Under the front section of a router's vacuum table lies a 10 mm layer that brings suction to the grooved layer above it. Take the middle cross member as y = 0, with y to the rear and x = 0 on the centre line. Steel cross members 80 mm wide support the layer at y = -415, 0 and 415, with M6 threads at x = -630, 0 and 630 in rows at y = -397, 18 and 397.

The upper layer has ports at x = ±316, y = ±209; the two on each side share one hose, whose tail is 32 mm outside and 23 mm in bore. Edge strips stand at x = ±675, the next section starts at y = 416, and the machine's front is at y = -520. Suction is 0.8 bar, the hall runs from 5 to 35 °C, and 200 are needed a year.

PVC sheet suits this layer: it is airtight, cements to a PVC top and can be routed without tooling. It does grow with heat, about 2.8 mm over its 1346 mm width in 30 K. I leave 2 mm at each side and to the next section, and give the M6 screws 10 mm holes.

Each pair of ports is joined by a duct 90 mm wide and 5 mm deep. Its 450 mm² slightly exceeds the hose tail's 415 mm². Outside air presses on the 5 mm floor that remains; across 90 mm, with held edges, that gives about 13 MPa, well within what PVC bears.

The 32 mm hole for the hose tail sits under the front port at y = -209, between two cross members, where the hose can hang free. The nine screw holes have 22 mm recesses that leave 4.5 mm under the washers.

CAD program (OpenSCAD, mm):

```openscad
// Front base plate.

$fn = 96;

CROSS_PITCH = 415;
CROSS_Y = [for (k = [0:7]) 105 + k * CROSS_PITCH];
TABLE_W = 1346;
TABLE_FRONT = 20;
BASE_T = 10;
ZONE_Y = [for (k = [1:2:5]) CROSS_Y[k]];
GROOVE_PITCH = [37, 38];
ZONE_X = 316;
PORT_Y = 5.5 * GROOVE_PITCH[1];
// joins the two ports of a zone
DUCT_W = 90;
DUCT_DEPTH = 5;
STUB_D = 32;
TABLE_SCREW_X = [-630, 0, 630];
TABLE_SCREW_IN = 18;
RECESS_D = 22;
RECESS_FLOOR = 4.5;
TABLE_GAP = 2;
TABLE_HOLE = 10;
SIDES = [1, -1];
eps = 0.01;

FRONT_SPAN = [TABLE_FRONT - ZONE_Y[0], CROSS_PITCH - TABLE_GAP / 2];
ZONE_SCREWS = [
    for (x = TABLE_SCREW_X)
        for (y = [TABLE_SCREW_IN, CROSS_PITCH - TABLE_SCREW_IN, TABLE_SCREW_IN - CROSS_PITCH])
            [x, y]
];
STUBS = [for (side = SIDES) [side * ZONE_X, -PORT_Y]];

// A block between the limits x, y and z.
module brick(x, y, z) {
    translate([x[0], y[0], z[0]])
        cube([x[1] - x[0], y[1] - y[0], z[1] - z[0]]);
}

// A hole through the plate, open at both faces.
module drill(d) {
    translate([0, 0, -eps])
        cylinder(d = d, h = BASE_T + 2 * eps);
}

module screw_hole() {
    drill(TABLE_HOLE);
    translate([0, 0, RECESS_FLOOR])
        cylinder(d = RECESS_D, h = BASE_T - RECESS_FLOOR + eps);
}

module duct() {
    translate([0, 0, BASE_T - DUCT_DEPTH])
        linear_extrude(DUCT_DEPTH + eps)
            hull()
                for (side = SIDES)
                    translate([0, side * PORT_Y])
                        circle(d = DUCT_W);
}

difference() {
    brick([-TABLE_W / 2, TABLE_W / 2], FRONT_SPAN, [0, BASE_T]);
    for (p = ZONE_SCREWS)
        translate(p)
            screw_hole();
    for (side = SIDES)
        translate([side * ZONE_X, 0])
            duct();
    for (p = STUBS)
        translate(p)
            drill(STUB_D);
}
```
